On a folding drone, each arm swings by hand through about 124° on a vertical pin. Measured from the hinge's mid-height, the fork's two ears reach from 7.25 to 10 mm above and below with reamed 5 mm holes, and the arm's two PTFE-lined bushes, also for a 5 mm pin, fill 3.2 to 7.2 mm; bush flanges on the ears carry the arm's vertical load. A hard landing puts 17 N·m of bending across the hinge, the joint runs wet, a folded motor pod passes 5.5 mm above the upper ear, and 800 pins are needed a year, removable for repair.

Bending decides the diameter. The ears press at 8.6 mm from the middle, so 17 N·m gives 985 N each; the bushes' middles lie 3.4 mm further in. That makes 3.4 N·m, or 278 MPa in a 4.98 mm pin. Cold-drawn 303 stainless has 400 MPa proof and resists rust in the wet. A 4 mm pin would see 537 MPa and bend.

The pin is turned from bar and passivated. The 4.98 mm shank turns freely in the 5 mm holes. The head only has to stop it dropping through, so it is 7 mm across and 0.8 mm high, well under the passing pod.

Below the lower ear a groove of 4 mm diameter, 0.75 mm wide, takes a standard 0.7 mm E-clip. It lies outside the ear, where there is no bending. The end has a 0.4 mm chamfer to find the bushes.

CAD program (build123d, mm):

```python
"""Hinge pin. z = 0 is the underside of its head, on top of the upper ear, 10 above the hinge's mid-height."""

from build123d import *

FORK_H = 20
PIN_D = 4.98
PIN_HEAD_D = 7
PIN_HEAD_H = 0.8
PIN_TAIL = 2
CLIP_D = 4
CLIP_T = 0.7
CLIP_PLAY = 0.05
CLIP_GROOVE = CLIP_T + CLIP_PLAY


def outline(*corners):
    """A closed outline through (x, y) or (x, y, corner radius)."""
    with BuildSketch() as shape:
        with BuildLine():
            Polyline(*[c[:2] for c in corners], close=True)
        make_face()
        for radius in {c[2] for c in corners if len(c) > 2}:
            spots = [Vector(*c[:2]) for c in corners if c[2:] == (radius,)]
            fillet([v for v in shape.vertices() if any((Vector(v) - s).length < 1e-4 for s in spots)], radius)
    return shape.sketch


def spun(*corners, mode=Mode.ADD):
    """Revolves an outline of (radius, height) about z."""
    revolve(Plane.XZ * outline(*corners), Axis.Z, mode=mode)


r, groove, end = PIN_D / 2, -FORK_H - CLIP_PLAY, -FORK_H - PIN_TAIL
with BuildPart() as pin:
    spun((0, PIN_HEAD_H), (PIN_HEAD_D / 2 - 0.3, PIN_HEAD_H), (PIN_HEAD_D / 2, PIN_HEAD_H - 0.3), (PIN_HEAD_D / 2, 0), (r, 0), (r, groove), (CLIP_D / 2, groove),
         (CLIP_D / 2, groove - CLIP_GROOVE), (r, groove - CLIP_GROOVE), (r, end + 0.4), (r - 0.4, end), (0, end))

result = pin.part
```
